Your part is the flexible body of an 80 mm suction cup for press-shop robots. It seals on oiled sheet, pulls 135 N at -0.6 bar and holds a resting payload of 67.5 N against a firm stop. Sheets differ in height by up to 20 mm and lie up to 10 degrees out of square.

All heights start at the bare lower face of the flange on the metal insert that carries it; the insert's hexagon reaches 10.5 mm below that face. The insert's flange measures 31 mm across up to 3.5 mm, then narrows to a 25 mm foot at 7 mm. Its rib is 33.4 mm across, between 1.2 and 2.7 mm. Air leaves by a 6 mm hole in the foot.

Stay above the lower face, and no more than 64.5 mm from it. On the panel, 104 mm across is free for the gripping lip. 5,000 are made each year.

Tilt and height both call for travel. At 10 degrees the 82 mm sealing circle differs by 14.5 mm from side to side, and the sheet's height varies by 20 mm. A fold with a 22 mm stroke covers either, but not both at once. At 10 degrees the lip's centre gives 7.2 mm before the far side touches, and 20 mm of height brings that to 27.2 mm. The tilted sheet meets the edge of the support's studs after 19.1 mm, so the fold alone falls 8.1 mm short. I therefore ask the gripper's designer for a spring-loaded holder with 10 mm of travel under the insert, its spring preloaded so that the fold gives first. Together they give 29.1 mm, which covers tilt and height at once.

I mould it in NBR, for the oil, directly round the insert by transfer moulding. The wide crest makes demoulding the hard step: the 39 mm throat stretches over 59 mm of core, or 51%. Walls of 1.8 to 2.4 mm allow that.

The free lip is 84 mm across and spreads to about 90 mm when flat, inside the 104 mm patch. Twenty-four rows of a short and a long lug fade from 1.2 to 0.3 mm toward the rim. Outside them lie three fine oil grooves, each broken into four arcs.

The stop is a 33 mm support with studs 4.5 mm high, and air runs between them to an 8 mm bore.

The model, in FreeCAD:

```python
"""Cup 80."""

import math

import FreeCAD as App
import Part
from FreeCAD import Vector

# insert
hex_h = 10.5  # higher than an open-ended spanner is thick
flange_d = 31
flange_h = 7
foot_d = 25  # flat that backs the support
rib_w = 1.2  # ring rib that locks into the collar
RIB_FROM, RIB_TO = 1.2, 2.7  # above the flange's bare face
FLARE_FROM = 3.5  # where the flange starts to narrow to its foot
FOOT_R = 2
RIB_R = 0.4  # no sharp edge cuts the rubber

# Walls and hinges of the bellows.
# Supple at neck and waist, it closes with enough pull left to keep the rated payload on the support's studs.
# The mean wall stays under 3, so that the fold strips off the mould's core.
lower_wall = (1.8, 2)  # wall of the cone on the collar: at the neck, and at the crest
upper_wall = (2.4, 2)  # wall of the cone under the lip: at the crest, and at the waist
lip_wall = 2  # wall at the lip's root, measured along the centre line
waist_w = 2  # from the throat out to the corner that the waist's radius rounds
waist_hinge = 0.8  # radius outside the waist
crest_hinge = 2.5  # radius inside the crest: the closed fold keeps an open loop there
root_hinge = 0.8  # radii in the gap between fold and support
root_h = 9.5  # floor of that gap, which the waist sinks into

# Half section of a cup. A size in _h stands above the collar's end, one in _drop lies below the lip plane.
height = 50  # mounting face to lip plane
stroke = 22  # lip plane to the studs of the support
lip_d = 84
seal_d = 82
rim = 3.5  # upright edge of the lip
bead = 0.5  # sealing edge, proud of the dish
dome = 1  # shoulder on the lip's back, proud of a straight cone
throat_d = 39
throat_drop = 12
crest_d = 66.5
crest_drop = 23
crest_land = 3
neck_d = 38.5
neck_h = 7.5
collar_d = 40
collar_h = 5.5
support_d = 33
stud_h = 4.5  # height of the support's studs, and of the air's way between them
bore_d = 8
blend = 1  # the edges of collar, crest, throat and rim are rounded in proportion to it

SUPPORT_DRAFT = 4  # degrees
SHOULDER_AT = 0.85  # of the way from waist to rim
BACK_RIBS = 12  # on the back of each domed lip; two lie in the seam
BACK_RIB_SPAN = (0.15, 0.85, 1)  # start, peak and end, of the way from waist to shoulder: the peak lies outside the crest
BACK_RIB_H = 0.008  # in lip diameters; so low that the mould's ring slides off sideways
BACK_RIB_FLANK = 10  # degrees to the lip's back, for the same reason
SEAM_W, SEAM_H = 0.4, 0.15  # line that the mould's split ring leaves

# Lugs and studs: each runs from radius inner to outer
ROWS, ROWS_FIRST = 24, 5.5  # first: angle from the seam
VEE, NOTCH = 0.4, 0.3  # depth of a lug's point and of the notch in its tail, in widths
STUD_CORNER = 0.1  # in widths
RIM_LINE = 0.3  # depth of its vee
LUGS = (("crescent", 22, 25.5, 3), ("arrow", 25.5, 32.5, 3))  # form, inner, outer, width; from the throat outward
high = (1.2, 0.3)  # lug height at the throat end and at the rim end
GROOVES = ((33, 33.8), (34.5, 35.3), (36, 36.8))  # oil grooves: inner and outer radius
LANDS = (4, 35, 31, 38, 10.5)  # interrupt the oil grooves: count, first, inner, outer, width
depth = 0.4  # of the grooves
rim_lines = (1.1, 2.3)  # fine grooves round the rim, below the lip plane
STUDS_80 = (  # count, first, (form, inner, outer, width)
    (4, 50, ("crescent", 4.5, 8, 4)),
    (4, 50, ("chevron", 8, 11.5, 4)),
    (4, 5, ("crescent", 7.5, 11.5, 4.5)),
    (8, 5, ("arrow", 11.5, 16, 4.5)),
    (8, 27.5, ("oblong", 11.5, 16, 2.5)),
)

ORIGIN, AXIS = Vector(0, 0, 0), Vector(0, 0, 1)


def dish_z(r):
    """Height of the lip's working face at radius r."""
    slope = (throat_drop - bead) / (bead_r - throat_d / 2)
    return top - bead - slope * (bead_r - r)


# points of the half section are Vector(radius, height)
top = height - hex_h
bead_r = seal_d / 2 - bead
waist_r = throat_d / 2 + waist_w
waist = Vector(waist_r, dish_z(waist_r) - lip_wall, 0)
shoulder = waist + (Vector(lip_d / 2, top - rim, 0) - waist) * SHOULDER_AT - Vector(0, dome, 0)
crest_z = top - crest_drop
pad_z = top - stroke - stud_h


def half_section(corners):
    """Face in the xz plane through corners, each (radius from the centre line, height, fillet)."""
    points = [Vector(c[0], 0, c[1]) for c in corners]
    bends = []
    for i, point in enumerate(points):
        radius = corners[i][2]
        if not radius:
            bends.append((point, None, point))
            continue
        back = (points[i - 1] - point).normalize()
        ahead = (points[(i + 1) % len(points)] - point).normalize()
        half = back.getAngle(ahead) / 2
        reach = radius / math.tan(half)
        middle = point + (back + ahead).normalize() * (radius / math.sin(half) - radius)
        bends.append((point + back * reach, middle, point + ahead * reach))
    edges = []
    for (start, middle, end), following in zip(bends, bends[1:] + bends[:1]):
        if middle is not None:
            edges.append(Part.Arc(start, middle, end).toShape())
        edges.append(Part.makeLine(end, following[0]))
    return Part.Face(Part.Wire(edges))


def turned(face):
    """Full turn of a half section round the centre line."""
    return face.revolve(ORIGIN, AXIS, 360)


def polar(shape, count, first=0):
    """Copies evenly spaced round the centre line."""
    return [shape.rotated(ORIGIN, AXIS, first + i * 360 / count) for i in range(count)]


def flange_section():
    """The buried part of an insert: ring rib, flare and foot."""
    edge = flange_d / 2
    rib = edge + rib_w
    return half_section([
        (0, 0, 0),
        (edge, 0, 0),
        (edge, RIB_FROM, RIB_R),
        (rib, RIB_FROM, RIB_R),
        (rib, RIB_TO, RIB_R),
        (edge, RIB_TO, RIB_R),
        (edge, FLARE_FROM, 0),
        (foot_d / 2, flange_h, FOOT_R),
        (0, flange_h, 0),
    ])


def outside(proud=0):
    """Corners of the outside, from the collar's end up to the crest."""
    edge = blend / 2
    return [
        (collar_d / 2 + proud, 0, 0),
        (collar_d / 2 + proud, collar_h, 2 * blend),
        (neck_d / 2 + proud, neck_h, lower_wall[0]),
        (crest_d / 2 + proud, crest_z - crest_land / 2, edge),
        (crest_d / 2 + proud, crest_z + crest_land / 2, edge),
    ]


def inner_face(start, end, walls):
    """Two points on the inside of a cone that runs from start to end outside, and has these walls there."""
    along = (end - start).normalize()
    inward = Vector(-along.y, along.x, 0)
    return start + inward * walls[0], end + inward * walls[1]


def crossing(first, second):
    """Where two lines meet; each is given by two points."""
    (a, b), (c, d) = first, second
    point = a + (b - a) * ((c - a).cross(d - c).z / (b - a).cross(d - c).z)
    return point.x, point.y


def inside():
    """Corners of the inside, from under the throat down to the foot of the support."""
    neck, crest_from, crest_to = [Vector(c[0], c[1], 0) for c in outside()[2:]]
    lower = inner_face(neck, crest_from, lower_wall)
    upper = inner_face(crest_to, waist, upper_wall)
    throat = (Vector(throat_d / 2, 0, 0), Vector(throat_d / 2, top, 0))
    foot = support_d / 2 + (pad_z - root_h) * math.tan(math.radians(SUPPORT_DRAFT))
    floor = (Vector(0, root_h, 0), Vector(foot, root_h, 0))
    return [
        (*crossing(upper, throat), upper_wall[1] + waist_hinge),
        (*crossing(upper, lower), crest_hinge),
        (*crossing(lower, floor), root_hinge),
        (foot, root_h, root_hinge),
    ]


def cup_section():
    """The rubber: up the outside from the collar to the rim, and down the inside to the bore."""
    lip, bore, edge = lip_d / 2, bore_d / 2, blend / 2
    return half_section([
        (bore, 0, 0),
        *outside(),
        (waist.x, waist.y, waist_hinge),
        (shoulder.x, shoulder.y, 0),
        (lip, top - rim, 0),
        (lip, top, edge),
        (seal_d / 2, top, 0),  # sealing edge
        (bead_r, top - bead, 0),
        (throat_d / 2, top - throat_drop, edge),
        *inside(),
        (support_d / 2, pad_z, 0),  # support, which ends the stroke
        (bore, pad_z, 0),
    ])


def seam():
    """The fine upright line on collar and fold where the mould's ring is split."""
    proud, sunk = outside(SEAM_H), outside(-SEAM_W)
    corners = [*proud, (waist.x + SEAM_H, waist.y, 0), (waist.x - SEAM_W, waist.y, 0), *reversed(sunk)]
    return half_section(corners).translated(Vector(0, -SEAM_W / 2, 0)).extrude(Vector(0, SEAM_W, 0))


def back_rib():
    """One rib on the back of the lip: a low ridge that swells toward the shoulder. Its base lies in the rubber."""
    ridge_h = BACK_RIB_H * lip_d
    sunk = ridge_h / 2
    half = (ridge_h + sunk) / math.tan(math.radians(BACK_RIB_FLANK))
    start, peak, end = [waist + (shoulder - waist) * share for share in BACK_RIB_SPAN]
    ridge = Part.makePolygon([
        Vector(peak.x, 0, peak.y - ridge_h),
        Vector(peak.x, half, peak.y + sunk),
        Vector(peak.x, -half, peak.y + sunk),
        Vector(peak.x, 0, peak.y - ridge_h),
    ])
    tips = [Part.Vertex(Vector(p.x, 0, p.y + sunk)) for p in (start, end)]
    return Part.makeLoft([tips[0], ridge, tips[1]], True, True)


def lug_outline(form, inner, outer, width):
    """One lug on the x axis; its point or round end looks at the centre."""
    half = width / 2
    if form == "oblong":
        near, far = inner + half, outer - half
        return Part.Face(Part.Wire([
            Part.Arc(Vector(near, half, 0), Vector(inner, 0, 0), Vector(near, -half, 0)).toShape(),
            Part.makeLine(Vector(near, -half, 0), Vector(far, -half, 0)),
            Part.Arc(Vector(far, -half, 0), Vector(outer, 0, 0), Vector(far, half, 0)).toShape(),
            Part.makeLine(Vector(far, half, 0), Vector(near, half, 0)),
        ]))
    left = Vector(inner + VEE * width, half, 0)
    right = Vector(inner + VEE * width, -half, 0)
    point = Vector(inner, 0, 0)
    notch = [Vector(outer - NOTCH * width, 0, 0)] if form in ("chevron", "crescent") else []
    if form == "crescent":
        head = Part.Arc(left, point, right).toShape()
    else:
        head = Part.makePolygon([left, point, right])
    tail = Part.makePolygon([right, Vector(outer, -half, 0), *notch, Vector(outer, half, 0), left])
    return Part.Face(Part.Wire(head.Edges + tail.Edges))


def stud(form, inner, outer, width):
    """One stud of the support, with rounded corners."""
    solid = lug_outline(form, inner, outer, width).extrude(Vector(0, 0, stud_h))
    if form != "oblong":
        upright = [e for e in solid.Edges if e.BoundBox.ZLength > stud_h / 2]
        solid = solid.makeFillet(STUD_CORNER * width, upright)
    return solid.translated(Vector(0, 0, pad_z))


def layer(inner, outer, below, above):
    """Section of a layer that follows the dish; above: its height at the inner and at the outer radius."""
    return half_section([
        (inner, dish_z(inner) - below, 0),
        (outer, dish_z(outer) - below, 0),
        (outer, dish_z(outer) + above[1], 0),
        (inner, dish_z(inner) + above[0], 0),
    ])


def tread_row():
    """One row of lugs. They fade toward the rim, so that the sealing edge touches first."""
    inner, outer = LUGS[0][1] - blend, LUGS[-1][2] + blend
    slab = layer(inner, outer, depth, high).translated(Vector(0, -inner, 0)).extrude(Vector(0, 2 * inner, 0))
    return [lug_outline(*lug).extrude(Vector(0, 0, top + rim)).common(slab) for lug in LUGS]


def oil_grooves():
    """Ring grooves inside the sealing band, with their interruptions."""
    count, first, land_from, land_to, width = LANDS
    land = Part.makeBox(land_to - land_from, width, top + rim, Vector(land_from, -width / 2, 0))
    lands = polar(land, count, first)
    grooves = []
    for inner, outer in GROOVES:
        # each ring starts and ends within a land
        ring = turned(layer(inner, outer, depth, (bead, bead))).rotated(ORIGIN, AXIS, first)
        grooves.append(ring.cut(lands))
    return grooves


# collar, fold, lip and support, round the room of the insert's flange
cup = turned(cup_section()).cut(turned(flange_section()))
for drop in rim_lines:
    r, z = lip_d / 2, top - drop
    vee = half_section([(r + RIM_LINE, z, 0), (r, z + RIM_LINE, 0), (r - RIM_LINE, z, 0), (r, z - RIM_LINE, 0)])
    cup = cup.cut(turned(vee))

# mould seam, and ribs that stiffen the lip
cup = cup.fuse(polar(seam(), 2) + polar(back_rib(), BACK_RIBS))

# studs of the support: the sheet rests on them, and air passes between them to the bore
studs = []
for count, first, lug in STUDS_80:
    studs += polar(stud(*lug), count, first)
cup = cup.fuse(studs)

# tread of the lip
cup = cup.cut(oil_grooves())
lugs = []
for lug in tread_row():
    lugs += polar(lug, ROWS, ROWS_FIRST)
cup = cup.fuse(lugs)

result = cup.removeSplitter()
Part.show(result)
```
